A thin servo sits inside the port tail panel of a drone, and this part fastens it there. From the plane of its arm, along its shaft, the case runs from 3 to 30 mm; it is 24 mm wide and 9 mm thick. Two lugs, 1.5 mm thick at mid-thickness, have holes for M2 screws 16 mm from the arm's plane and 31 mm apart. The panel is closed except for a 51 mm round opening in one skin, centred between the lugs and 12 mm from the arm's plane. A cover closes this opening, and is held by the same two screws, which pass through it and the lugs. Inside it is about 12 mm high, with the servo at mid-height, and the far skin is slightly curved. At stall the servo gives 0.75 N m, and its rod pulls with 68 N across the shaft. The servo must be replaceable. Conditions are -20 to 40 °C and damp; plan for 60 a year.

The only way in is the round opening, so the frame is cut from a 50 mm disc, trimmed to 41 mm across. It passes the hole and is bonded to the far skin, whose curve its underside follows. That curve is why I print it, in PA12 powder.

It is about 5 mm high and ends 0.75 mm below mid-height, so the lugs rest on it with the case centred in the panel. A window with 0.3 mm round the case lets the servo sink in, and runs 3.5 mm past the arm's plane so that the arm can swing.

Bars a little over 8 mm wide remain under the lugs, joined round both ends. Each has a 3 mm hole for an M2 insert, so the servo comes out with two screws. At stall each screw takes 0.75 N m / 31 mm = 24 N up or down, half of the rod's 68 N sideways, and 35 N along the shaft, since the rod pulls 16 mm to one side of them.

The part in CadQuery (millimetres):

```python
"""Port tail servo frame."""

import math
import cadquery as cq

SIDES = (1, -1)
TAIL_SKIN = 0.3
BOND = 0.1  # glue round ribs, spars and spigots
SPAR_AT = 0.3  # part of the chord ahead of the spar
TAIL_CHORD = 150
TAIL_ROLLS = ((0.022, 0.13), (0.07, 0.26), (0.3, 3.6), (0.58, 1.5))
TAIL_THICK = 0.095
LINK = 66  # servo's axis to the hinge
RUDDERVATOR_CHORD = 44.5
RUDDERVATOR_Y = (1 - SPAR_AT) * TAIL_CHORD - RUDDERVATOR_CHORD
SERVO_X = (-30, -3)
SERVO_Y = (-6, 18)
SERVO_LUG, SERVO_LUG_T = (-16, 15.5), 1.5  # along the case; to each side of its middle
SERVO_MID = sum(SERVO_Y) / 2
COVER = (-12, SERVO_MID)
COVER_D = 50
SERVO_SCREWS = [(SERVO_LUG[0], SERVO_MID + side * SERVO_LUG[1]) for side in SIDES]


def flank_corner(u):
    """A corner of the lower flank, on a NACA four-digit aerofoil, as y and z from the servo's axis."""
    half = 5 * TAIL_THICK * (0.2969 * math.sqrt(u) - 0.126 * u - 0.3516 * u ** 2 + 0.2843 * u ** 3 - 0.1036 * u ** 4)
    return LINK - RUDDERVATOR_Y + (u - SPAR_AT) * TAIL_CHORD, -half * TAIL_CHORD


def flank_bend():
    """The centre and radius of the lower flank's wide bend, which spans the whole frame."""
    (y0, z0), (y1, z1), (y2, z2) = [flank_corner(u) for u, _ in TAIL_ROLLS[1:]]
    radius = TAIL_ROLLS[2][1] * TAIL_CHORD
    come, go = math.atan2(z1 - z0, y1 - y0), math.atan2(z2 - z1, y2 - y1)
    middle, reach = (come + go) / 2, radius / math.cos((go - come) / 2)
    centre = (y1 - reach * math.sin(middle), z1 + reach * math.cos(middle))
    return centre, radius - TAIL_SKIN - BOND


def servo_frame():
    """A ring that goes in by the cover's hole, is bonded to the far flank, and carries the servo by its lugs."""
    centre, radius = flank_bend()
    inside = cq.Workplane("YZ", origin=(-50, *centre)).circle(radius).extrude(80)
    x0, x1 = SERVO_X[0] - 0.3, 3.5
    y0, y1 = SERVO_Y[0] - 0.3, SERVO_Y[1] + 0.3
    opening = (
        cq.Workplane("XY", origin=((x0 + x1) / 2, (y0 + y1) / 2, 0))
        .rect(x1 - x0, y1 - y0)
        .extrude(-30)
    )
    screws = cq.Workplane("XY").pushPoints(SERVO_SCREWS).circle(3 / 2).extrude(-30)  # M2 insert
    return (
        cq.Workplane("XY", origin=(*COVER, -SERVO_LUG_T / 2))
        .circle(COVER_D / 2)
        .extrude(-(30 - SERVO_LUG_T / 2))
        .intersect(cq.Workplane("XY", origin=(*COVER, 0)).box(2 * COVER_D, 2 * (SERVO_LUG[1] + 5), 100))
        .intersect(inside)
        .cut(opening)
        .cut(screws)
    )


result = servo_frame()
```
